This shaft links motor, brake and gear in a robot's shoulder. A still tube of Ø22 runs through it. Distances in mm from the gear end:

- 0: the gear's cam, with a pilot of bore 44.81, 2 deep, and four M4 screws on a 17.25 radius. It also pushes along the axis.
- 24 to 31: bearing 45 × 58 × 7, with a 1.2 mm retaining ring on its gear side
- 36 to 57: rotor, bore 45.05, bonded
- 58.5 to 65.5: bearing 35 × 47 × 7
- 70 to 75: a brake disc that must slide but not turn; its bore is Ø34.05 with flats 31.05 apart
- 83.5 to 87.5: encoder ring, bore 30.03, bonded

Peak torque is 5.4 Nm and speed 2,420 rpm. Cam and gear axis must agree within hundredths of a millimetre. Make 1,000 a year.

Everything here is stacked on one axis, so the diameters step down both ways from a collar and each piece slides on from its own side. I turn the shaft from 42CrMo4, mill the flats and grind the two bearing seats 0.01 mm over size for a light press. The nose is ground with them, since it has only 0.01 mm of play in the cam's pilot.

The 24 mm bore clears the still tube by 1 mm. At the nose, 44.8 mm across, the cam is centred and held by four M4 screws. At 5.4 Nm each carries 5.4 / (4 × 0.01725) = 78 N. The nose is 0.2 mm under the bearing's bore, so the bearing passes over it freely.

A 48 mm collar stands between the front bearing and the rotor and locates both. It is only 1.5 mm higher than the seat, and touches just the inner ring. A 1.3 mm groove on the other side takes the retaining ring against the cam's push. The 34 mm hub has two flats 31 mm apart, along which the brake disc slides.

The model, in CadQuery:

```python
"""Large motor shaft. Its gear end lies at z = 24, and z runs toward the encoder ring."""

import math
import cadquery as cq

SHAFT_PRESS = 0.01
LEAD_IN = 0.5  # chamfer on seats and spigots
WEB = 6
WEB_LIP = 2
CLIP_GROOVE = 1.3
CLIP_DEPTH = 0.7
NOSE_STEP, ABUTMENT = 0.1, 1.5  # the shaft's nose under its bearing seat, and a shoulder that touches only an inner ring
SPRING_GAP, PLATE_LIP = 1, 1.5  # behind the rear motor bearing
HUB_H = 15.5
SHAFT_END = 19.5
EDGE = 0.3

# The back end that base, shoulder and elbow share
shaft_bore, hub_d, hub_flats, ring_seat = 24, 34, 31, 30
bearing, plate = ("6807", 35, 47, 7), 6

# Strain-wave gear, size 32
gear_at, gear_h, spline_h = 9, 42, 15
cam_screw, front_bearing = (4, 16), ("6809", 45, 58, 7)
pitch = 0.7  # of the cam screws
stack, winding = 20, 4.5
coil_recess = 2

# Heights along the joint's axis, from the housing's front edge toward its cap
cam_end = gear_at + spline_h
motor_at = gear_at + gear_h + WEB
collar_at = motor_at - WEB_LIP
front_bearing_at = collar_at - front_bearing[3]
stack_at = motor_at - coil_recess + 1 + winding
ledge = stack_at + stack + winding + 1
brake_at = ledge + plate
rear_bearing_at = brake_at - PLATE_LIP - SPRING_GAP - bearing[3]
nose_screw_r = (front_bearing[1] + shaft_bore) / 4


def tapped_hole(d, depth):
    """A blind thread above z = 0, with the drill's point."""
    core, drilled = d - pitch, depth + 2 * pitch
    point = core / 2 / math.tan(math.radians(70))
    return (
        cq.Workplane("XZ")
        .polyline([(0, -1), (d / 2, -1), (d / 2, depth), (core / 2, depth), (core / 2, drilled), (0, drilled + point)])
        .close()
        .revolve(360, (0, 0, 0), (0, 1, 0))
        .val()
    )


def make_motor_shaft():
    """Nose, front bearing seat, collar, rotor seat, shoulder, rear bearing seat, brake hub and encoder seat."""
    front, back, bore = front_bearing[1] / 2, bearing[1] / 2, shaft_bore / 2
    nose, over = front - NOSE_STEP, SHAFT_PRESS / 2
    groove_r, groove_at = nose - CLIP_DEPTH, front_bearing_at - CLIP_GROOVE
    rotor_at, step_at, hub_at = stack_at - 0.5, rear_bearing_at - 1, rear_bearing_at + bearing[3]
    hub_end, shaft_end = brake_at + HUB_H, brake_at + SHAFT_END

    shaft = (
        cq.Workplane("XZ")
        .polyline([
            (bore, cam_end), (nose, cam_end),
            (nose, groove_at), (groove_r, groove_at), (groove_r, front_bearing_at),
            (front + over, front_bearing_at), (front + over, collar_at),
            (front + ABUTMENT, collar_at), (front + ABUTMENT, rotor_at),
            (front, rotor_at), (front, step_at - LEAD_IN), (front - LEAD_IN, step_at),
            (back + ABUTMENT, step_at), (back + ABUTMENT, rear_bearing_at),
            (back + over, rear_bearing_at), (back + over, hub_at),
            (hub_d / 2, hub_at + 1), (hub_d / 2, hub_end - EDGE), (hub_d / 2 - EDGE, hub_end),
            (ring_seat / 2, hub_end), (ring_seat / 2, shaft_end), (bore, shaft_end),
        ])
        .close()
        .revolve(360, (0, 0, 0), (0, 1, 0))
        .faces("<Z or >Z").edges().chamfer(EDGE)
    )

    flats = (
        cq.Workplane("XY", origin=(0, 0, brake_at + 1))
        .rarray(hub_flats + 10, 1, 2, 1)
        .rect(10, hub_d)
        .extrude(HUB_H)
    )

    # Depth of thread for a screw that passes through all but two diameters of its length
    cam_grip = math.ceil(2 * cam_screw[0] + 2 * pitch)
    thread = tapped_hole(cam_screw[0], cam_grip)
    threads = (
        cq.Workplane("XY", origin=(0, 0, cam_end))
        .polarArray(nose_screw_r, 45, 360, 4)
        .eachpoint(lambda at: thread.moved(at), useLocalCoordinates=True)
    )
    return shaft.cut(flats).cut(threads)


result = make_motor_shaft()
```
